A rotary table that carries 40 t is turned at up to 2 rpm by a gear under its top, and 24 such gears are needed a year. The table offers a downward-facing seat out to 1,160 mm diameter, with a spigot of 1,019.94 mm, 15 mm high, inside it; from that seat down to 70 mm below it run two pinions of module 8 with 18 teeth, their axes 672 mm from the table's. Each pinion can bring 8.7 kN m to the table, and 17.4 kN m at its peak, one driving while the other holds against the play, in a well wet with oil whose floor lies 75 mm below the seat and whose clamp posts stand 620 mm from the axis.

The centre distance sets the teeth: 2 x 672 / 8 - 18 = 150. Their tips reach 608 mm from the axis and clear the posts by 12 mm. The face is 70 mm wide, as on the pinions.

The gear is turned from a rolled ring of 42CrMo4, hobbed and nitrided. Nitriding needs no quench, which would warp a ring this wide and thin. Faces and bore are then ground, and the 1,020 mm bore centres the gear on the spigot with 0.06 mm of play.

Eight M16 screws sit on 1,100 mm, midway between bore and tooth roots. A pinion at its peak loads them with 17.4 kN m / 0.55 m / 8 = 4 kN each, and its push at the teeth, 17.4 kN m / 0.6 m = 29 kN, adds 29 / 8 = 3.6 kN on the screws next to it. The clamped faces hold these 7.6 kN by friction: at 0.1, a screw of class 8.8 drawn up to 80 kN holds 8 kN. Only 5 mm is free under the gear, so the heads are sunk in 38 mm deep counterbores. Four tapped holes in the lower face take eye bolts. The teeth are 0.32 mm thinner than half their pitch, and the two pinions take up that play between them.

The part in FreeCAD (millimetres):

```python
"""Ring gear, as it hangs under the table: z is the table's axis and points up, and the table's seat lies at z = 1305."""

import math
import FreeCAD as App
import Part
from FreeCAD import Vector

Z = Vector(0, 0, 1)
SIDES = (-1, 1)


def spread(first, last, count):
    return [first + (last - first) * k / (count - 1) for k in range(count)]


def circle(diameter, count, z=0, start=0):
    turns = [math.radians(start + 360 * k / count) for k in range(count)]
    return [Vector(diameter / 2 * math.cos(a), diameter / 2 * math.sin(a), z) for a in turns]


CLEARANCE = {16: 17.5}
HEAD = {16: 24}
BACKLASH = 0.04  # by which a tooth is thin, in modules
RING_GEAR_Z = (1235, 1305)
RING_GEAR_BORE = 1020
B_MODULE = 8
B_TEETH = 150
RING_GEAR_BOLTS = circle(1100, 8, RING_GEAR_Z[1] - 32)


def rods(d, starts, way, length):
    """A cylinder from each start."""
    return [Part.makeCylinder(d / 2, length, start, way) for start in starts]


def tooth_edges(module, count, z):
    """Involute teeth of 20 degrees, the first on +x, their roots as the hob's corner leaves them."""
    pitch, lean, step, edges = module * count / 2, math.tan(math.radians(20)), 2 * math.pi / count, []
    base, root, tip = pitch * math.cos(math.radians(20)), pitch - 1.25 * module, pitch + module
    thick, corner = (math.pi / 2 - BACKLASH) / count, 0.2 * module

    def involute(r):
        return math.tan(math.acos(base / r)) - math.acos(base / r)

    def point(r, a):
        return Vector(r * math.cos(a), r * math.sin(a), z)

    def spline(curve, a, side):
        c = Part.BSplineCurve()
        c.interpolate([point(r, a + side * half) for r, half in curve])
        return c.toShape()

    foot = []
    for slope in map(math.radians, (0, 20, 40, 55, 64, 70)):
        rolled = (pitch - root - corner) * math.tan(slope)
        u, v = root + corner * (1 - math.cos(slope)), rolled + corner * math.sin(slope)
        foot.append((math.hypot(u, v), thick + ((pitch - root) * lean + corner * math.tan(math.radians(35)) + rolled) / pitch - math.atan(v / u)))
    flank = foot[-1:] + [(r, thick + involute(pitch) - involute(r)) for r in spread(foot[-1][0], tip, 6)[1:]]
    toe, land = foot[0][1], flank[-1][1]
    low, high = SIDES
    for k in range(count):
        a = k * step
        edges += [spline(foot, a, low), spline(flank, a, low)]
        edges.append(Part.Arc(point(tip, a - land), point(tip, a), point(tip, a + land)).toShape())
        edges += [spline(flank, a, high), spline(foot, a, high)]
        edges.append(Part.LineSegment(point(root, a + toe), point(root, a + step - toe)).toShape())
    return edges


def teeth(module, count, span):
    """A toothed disc about z; a tooth lies on +x."""
    return Part.Face(Part.Wire(tooth_edges(module, count, span[0]))).extrude(Z * (span[1] - span[0]))


height = RING_GEAR_Z[1] - RING_GEAR_Z[0]
gear = teeth(B_MODULE, B_TEETH, RING_GEAR_Z)
gear = gear.cut(Part.makeCylinder(RING_GEAR_BORE / 2, height, Vector(0, 0, RING_GEAR_Z[0])))

holes = rods(CLEARANCE[16], RING_GEAR_BOLTS, Z, 32)
heads = rods(HEAD[16] + 2, RING_GEAR_BOLTS, -Z, height)
eyes = rods(12, circle(1100, 4, RING_GEAR_Z[0], 22.5), Z, 28)  # eye bolts
for tools in (holes, heads, eyes):
    gear = gear.cut(Part.makeCompound(tools))

result = gear
Part.show(result)
```
